One of two side plates of the yoke on which a robot's squeegee swings and lifts. Datum: the upright swing axis; heights from the floor, in mm.
- It lies against a steel tube round that axis, 32 across, z 104 to 230.
- The lifting arm's plates run outside the yoke, with inner faces 22 from the middle.
- Two 10 mm pins, 42 behind the axis: the arm's hinge at z 112, and the lift actuator at z 208 (500 N, 600 peak).
- At 30 degrees of swing the plate strikes a fixed 20 mm post, 34 ahead of the axis as measured along the swung plate; the post reaches down to z 206. The blow comes from 144 N m: 4.2 kN.
- A cross web, 8 thick, joins the pair from 12 to 44 ahead, z 212 to 220.
- Dirty water; 600 a year.

The blow on the stop decides the shape. The tube's side is 16 mm from the middle and the arm's plates start at 22, so 5 mm of S235 fits and leaves 1 mm of play.

Alone, a 5 mm plate would fail. At the nose's root, 22 mm behind the blow, it is 52 mm high, and 4.2 kN would bend it to about 430 MPa. So the nose is placed exactly where the web can back it: it reaches 44 mm ahead, from z 200 to 226, and the web takes the blow across to tube and twin plate.

Both pin holes are 10.2 mm, reamed after laser cutting, with at least 10.9 mm of steel round them. The actuator's 600 N is light work for them: 300 / (5 × 10) = 6 MPa.

The plate is flat and symmetrical through its thickness, so one cut part serves both sides. It is welded to the tube and zinc plated with it.

The part in FreeCAD (millimetres):

```python
"""Yoke plate. x runs through its thickness from one face, y runs back with the swing axis at 790, and z is the height from the floor."""

import math
import FreeCAD as App
import Part
from FreeCAD import Vector

CLEVIS_T = 5
PIN_HOLE = 10.2
SWING_Y = 790
SWING_Z = (104, 230)
YOKE_NOSE = 44
ARM_PIVOT = (832, 112)
ARM_LIFT_TOP = (832, 208)


def outline(points):
    """A face through corners (y, z, radius), at x = 0."""
    corners, ends, edges = [Vector(0, y, z) for y, z, radius in points], [], []
    for k, (p, (_, _, radius)) in enumerate(zip(corners, points)):
        a = (corners[k - 1] - p).normalize()
        b = (corners[(k + 1) % len(corners)] - p).normalize()
        half = a.getAngle(b) / 2
        reach = radius / math.tan(half)
        middle = (a + b).normalize() * (radius / math.sin(half) - radius)
        ends.append((p + a * reach, p + middle, p + b * reach))
    for before, end in zip([ends[-1], *ends], ends):
        edges.append(Part.LineSegment(before[-1], end[0]).toShape())
        edges.append(Part.Arc(*end).toShape())
    return Part.Face(Part.Wire(edges))


def cheek(points, pins):
    """A side plate of a clevis, from x = 0."""
    plate = outline(points).extrude(Vector(CLEVIS_T, 0, 0))
    for pin in pins:
        plate = plate.cut(Part.makeCylinder(PIN_HOLE / 2, CLEVIS_T, Vector(0, *pin), Vector(1, 0, 0)))
    return plate


y = SWING_Y

result = cheek([(y - 12, SWING_Z[0] + 10, 4), (y + 24, ARM_PIVOT[1] - 16, 8), (y + 58, ARM_PIVOT[1] - 16, 14), (y + 58, SWING_Z[1] - 4, 14), (y - YOKE_NOSE, SWING_Z[1] - 4, 4), (y - YOKE_NOSE, SWING_Z[1] - 30, 4), (y - 12, SWING_Z[1] - 56, 10)],
             [ARM_PIVOT, ARM_LIFT_TOP])
Part.show(result)
```
